Inside a cartridge picker, this block rides on a lead screw's nut, pushes the cartridge out with up to 28 N and carries the sprung finger that pulls it in as hard, 4.6 mm above the screw's axis. From that axis it slides between walls 26.4 mm apart, over ledges 3.6 mm up and under a roof 24 mm up; the nut has a 9 mm barrel on the axis and a flange behind the block, 9 mm wide and 3 mm thick, with 2.2 x 9.5 mm thread-forming screws 8.3 and 14.3 mm up. The finger, 3.6 mm thick, lies 7 mm to one side on a 2 x 10 mm pin, 2.7 mm ahead of the flange and 6.3 mm up, and swings down 7.5 degrees; its spring, 3.4 mm outside and 2.8 mm inside, lies 14.3 mm up, from 4.5 to 16.5 mm ahead of the flange. 4,000 a year, unlubricated.

It slides in a plastic sleeve without grease, so I mould it in acetal. At 25.6 mm wide it has 0.4 mm of play on each side, and its underside clears the ledges by 0.2 mm, both at the back; the draft makes that 0.7 and 0.5 mm at the front. The 27 mm length limits the skew to about 2.3 degrees when the finger pulls off centre.

Pockets cored from the front leave walls of about 1.8 mm, and the cartridge bears on their edges. From the back, a 4 mm slot, open at the bottom, takes the finger and lets it swing. Outside the slot the wall stays 3.8 mm thick and grips the pin; a sink mark there only adds play. The slot ends in a wall with a 2.2 mm peg that holds the spring in line.

Pushing, the nut's flange bears straight on the back. Pulling hangs on the two screws. The hook pulls about 4.6 mm above the axis, so the lower screw takes 28 x (14.3 - 4.6) / 6 = 45 N. It also pulls 7 mm to one side and prys against the flange's far edge, 4.5 mm off centre, so the two screws together take 28 x (7 + 4.5) / 4.5 = 72 N. Both therefore get bosses 4.5 mm long behind the wall. An open pocket would leave only 0.4 mm between the upper boss and its top, and 0.6 mm between both bosses and the wall on the finger's side, too thin for mould steel that deep. So I fill the pocket between the bosses and these two walls, over the bosses' 4.5 mm; the pocket's thinnest steel is then the 1.4 mm between the bosses. The acetal gets up to about 5 mm thick there and may sink, but that only adds play in the slot, and the flange's far edge bears clear of it. A shallow groove underneath clears the nut's barrel. A side pin in the mould forms the finger's pivot hole.

The part in CadQuery (millimetres):

```python
"""Pusher: x points toward the cartridge, and the nut's flange lies against x = -35; z is from the lead screw's axis."""

import math
import cadquery as cq

X = cq.Vector(1, 0, 0)
Y = cq.Vector(0, 1, 0)
DRAFT, CORNER = 1, 0.8
PILOT_22 = 1.75
NUT_D = 9
NUT_SCREWS = (8.3, 14.3)
PUSHER_X, PUSHER_HALF, PUSHER_Z, PUSHER_WALL = (-35, -8), 12.8, (3.9, 19.3), 1.8
FINGER_Y = -7
FINGER_T = 3.6
FINGER_PIVOT = (-32.3, 6.3)
FINGER_PIN = (2, 10, 0.2)
FINGER_SPRING_Z = 14.3
FINGER_SPRING_X = (-30.5, -18.5)


def rod(at, along, d, length, taper=0):
    """A round boss or hole from a point; taper narrows it toward its end."""
    if taper:
        end = d / 2 - length * math.tan(math.radians(taper))
        return cq.Solid.makeCone(d / 2, end, length, cq.Vector(*at), along)
    return cq.Solid.makeCylinder(d / 2, length, cq.Vector(*at), along)


def prism(x, y, z, amount, taper, radius=0):
    """A rectangle over the y and z ranges, extruded along x; taper draws it in toward its end."""
    outline = cq.Sketch().rect(y[1] - y[0], z[1] - z[0])
    if radius:
        outline = outline.vertices().fillet(radius)
    plane = cq.Plane(
        origin=(x, (y[0] + y[1]) / 2, (z[0] + z[1]) / 2),
        xDir=(0, 1, 0),
        normal=(math.copysign(1, amount), 0, 0),
    )
    return cq.Workplane(plane).placeSketch(outline).extrude(abs(amount), taper=taper)


FINGER_SLOT = (FINGER_Y - FINGER_T / 2 - 0.2, FINGER_Y + FINGER_T / 2 + 0.2)

(x0, x1), (z0, z1), half, wall = PUSHER_X, PUSHER_Z, PUSHER_HALF, PUSHER_WALL
spring_x = FINGER_SPRING_X[1]
side, low, top = FINGER_SLOT[1] + wall, z0 + wall + 0.8, z1 - wall - 0.2

pusher = (
    prism(x0, (-half, half), (z0 - 0.1, z1), x1 - x0, 0.6, CORNER)
    .cut(prism(x1, (side, half - wall - 0.2), (low, top), x0 + wall - x1, 0.6, CORNER))
    .cut(prism(x1, (wall + 0.2 - half, FINGER_SLOT[1]), (z0 + wall + 0.2, top), spring_x + wall - x1, 0.6, CORNER))
    .cut(prism(x0, FINGER_SLOT, (z0 - 1, z1 - wall), spring_x - x0, 0.6))
    .union(rod((spring_x, FINGER_Y, FINGER_SPRING_Z), -X, 2.2, 2.5))
)

# Fills the pocket beside both bosses and over the upper one, where the mould's steel would be too thin
fill = prism(x0 + wall, (side, -1.2), (low, top), 4.5, DRAFT).union(
    prism(x0 + wall, (side, 2), (NUT_SCREWS[1], top), 4.5, DRAFT)
)
pusher = pusher.union(fill)

for z in NUT_SCREWS:
    pusher = pusher.union(rod((x0 + wall, 0, z), X, 4.6, 4.5, DRAFT))
    pusher = pusher.cut(rod((x0, 0, z), X, PILOT_22, wall + 4.5))

pusher = pusher.cut(rod((x0, 0, 0), X, NUT_D + 0.6, x1 - x0, 0.5))
pusher = pusher.cut(rod((FINGER_PIVOT[0], -half, FINGER_PIVOT[1]), Y, FINGER_PIN[0], FINGER_PIN[1] + 1))

result = pusher
```
